- Function: inner half of a clamp at a corner of a drone's eight-sided charging loop. It joins the loop to a strut.
- Datum: the bend's apex, midway between the two turns; x outward, z up.
- Turns: two 8 mm coated aluminium tubes at z = +10 and -10, each bent by 45 degrees at 24 mm centre-line radius.
- A separate cap closes over the tubes from outside. Two 2.9 mm thread-forming screws come through it at y = +13 and -13, z = 0, and their points reach x = -13.
- Strut: a 12 mm insulating rod from the inside, rising outward at 8 degrees. Its end lies at x = -10.4, z = 22.8, and has an upright notch, 4 mm wide and 4 mm deep, that must set its angle.
- Loads: 0.11 kg of loop at 3 g.
- Up to 335 V on the tubes; rain.
- Make 140 a year.

The rod arrives above the tubes and at a slant, and the grooves follow a bend. That shape needs several set-ups on a mill and slides in a mould, so I sinter it in PA12, which also insulates.

The block is 44 mm long and 34 mm high, with a groove for each turn. Its face stops 0.3 mm short of the tubes' middle plane. The screws can then draw the cap in and grip the tubes before the halves touch. Pilots of 2.4 mm take their threads.

The rod is bonded 22 mm deep in a 17 mm sleeve with a 12.3 mm bore, closed at its end and countersunk at its mouth. A 3.8 mm rib across the bottom enters the notch and sets the rod's angle. An 8 mm web joins the sleeve to the block behind the tubes.

The model, in CadQuery:

```python
"""Corner block. It holds both turns, and the end of its strut in a sleeve."""

import math
import cadquery as cq

TAPPING_PILOT = 2.4  # for 2.9 mm thread-forming screws
PRINT_GAP = 0.3  # on the diameter, in sintered nylon
ARMS = 8
PLATE = 2
HUB_Z = 404  # underside of the drone's hub, above the ground
HUB_FLOOR = HUB_Z + PLATE
HUB_R = 165
DIHEDRAL = 8
BOSS_R = 5
EAR_R = 5.5
FOLD_R, FOLD_Z = HUB_R + BOSS_R, HUB_FLOOR + EAR_R
AXIS_Z = 17  # the axis of the drone's arm, which the strut continues, above the pin on which the arm folds
MOTOR_X = 363
OUTRIGGER_D, OUTRIGGER_X, OUTRIGGER_L, OUTRIGGER_SEAT = 12, 44, 78, 22  # the strut: its diameter, its inner end from the motor's axis, its length, and its length in this block
NOTCH_W, NOTCH_L = 4, 2  # a rib in the corner block clocks it by this notch
LOOP_FLAT = 610  # from the middle to each side of the octagon
LOOP_Z, LOOP_PITCH = 473, 20
LOOP_D = 8
LOOP_BEND_R = 24
LOOP_CORNER_R = LOOP_FLAT / math.cos(math.pi / ARMS)
LOOP_APEX_R = LOOP_CORNER_R - LOOP_BEND_R * (1 / math.cos(math.pi / ARMS) - 1)
BLOCK_L = 44
BLOCK_H = 34
BLOCK_IN = 9
BLOCK_SPLIT = 0.6  # the screws draw it shut, and the nylon springs on the tubes
BLOCK_SCREW_Y = 13
BLOCK_SLEEVE_D, BLOCK_WEB = 17, 8

OUTRIGGER_END = (
    cq.Location((FOLD_R - LOOP_APEX_R, 0, FOLD_Z - LOOP_Z))
    * cq.Location((0, 0, 0), (0, 1, 0), -DIHEDRAL)
    * cq.Location((MOTOR_X + OUTRIGGER_X + OUTRIGGER_L, 0, AXIS_Z))
)  # in its corner block


def corner_line(out):
    """The loop's centre line through a corner block, moved outward; origin at the apex of the bend."""
    x, slope = LOOP_CORNER_R - LOOP_APEX_R + out / math.cos(math.pi / ARMS), math.tan(math.pi / ARMS)
    return [(x - slope * BLOCK_L, -BLOCK_L), (x, 0), (x - slope * BLOCK_L, BLOCK_L)]


def corner_shell(inside, outside):
    """The slice of a corner block between two offsets of the centre line, with its two grooves."""
    shell = (
        cq.Workplane("XY")
        .polyline(corner_line(outside) + corner_line(inside)[::-1])
        .close()
        .extrude(BLOCK_H / 2, both=True)
    )
    for out in (inside, outside):
        apex = (*corner_line(out)[1], 0)
        shell = shell.edges(cq.selectors.NearestToPointSelector(apex)).fillet(LOOP_BEND_R + out)
    shell = shell.intersect(
        cq.Workplane("XY").box(2 * BLOCK_L, BLOCK_L, BLOCK_H - 0.02).edges("|X").fillet(4)
    )

    start, _, finish = corner_line(0)
    bend_x = LOOP_BEND_R * (math.cos(math.pi / ARMS) - 1)
    bend_y = LOOP_BEND_R * math.sin(math.pi / ARMS)
    for z in (-LOOP_PITCH / 2, LOOP_PITCH / 2):
        path = (
            cq.Workplane("XY", origin=(0, 0, z))
            .moveTo(*start)
            .lineTo(bend_x, -bend_y)
            .threePointArc((0, 0), (bend_x, bend_y))
            .lineTo(*finish)
        )
        across = cq.Plane(origin=(*start, z), xDir=(0, 0, 1), normal=(math.tan(math.pi / ARMS), 1, 0))
        shell = shell.cut(cq.Workplane(across).circle(LOOP_D / 2 + 0.03).sweep(path))
    return shell


end, mouth = [(OUTRIGGER_END * cq.Location((x, 0, 0))).toTuple()[0] for x in (0, 2 - OUTRIGGER_SEAT)]
web = (
    cq.Workplane("XZ")
    .polyline([
        (mouth[0], mouth[2]),
        (1 - BLOCK_IN, -LOOP_PITCH / 2),
        (3 - BLOCK_IN, -LOOP_PITCH / 2),
        (3 - BLOCK_IN, end[2]),
        (end[0], end[2]),
    ])
    .close()
    .extrude(BLOCK_WEB / 2, both=True)
)
sleeve_plane = cq.Workplane(
    cq.Plane(OUTRIGGER_END * cq.Location((-OUTRIGGER_SEAT, 0, 0)) * cq.Location((0, 0, 0), (0, 1, 0), -90))
)
rib = cq.Workplane(cq.Plane(OUTRIGGER_END)).box(2 * NOTCH_L, NOTCH_W - 0.2, OUTRIGGER_D + 1)

result = (
    corner_shell(-BLOCK_IN, -BLOCK_SPLIT / 2)
    .union(web)
    .copyWorkplane(sleeve_plane)
    .circle(BLOCK_SLEEVE_D / 2)
    .extrude(-(OUTRIGGER_SEAT + 2.5))
    .copyWorkplane(sleeve_plane)
    .cskHole(OUTRIGGER_D + PRINT_GAP, OUTRIGGER_D + 1.4, 90, OUTRIGGER_SEAT)
    .union(rib)
    .copyWorkplane(cq.Workplane("YZ"))
    .pushPoints([(-BLOCK_SCREW_Y, 0), (BLOCK_SCREW_Y, 0)])
    .circle(TAPPING_PILOT / 2)
    .cutBlind(-20)
)
```
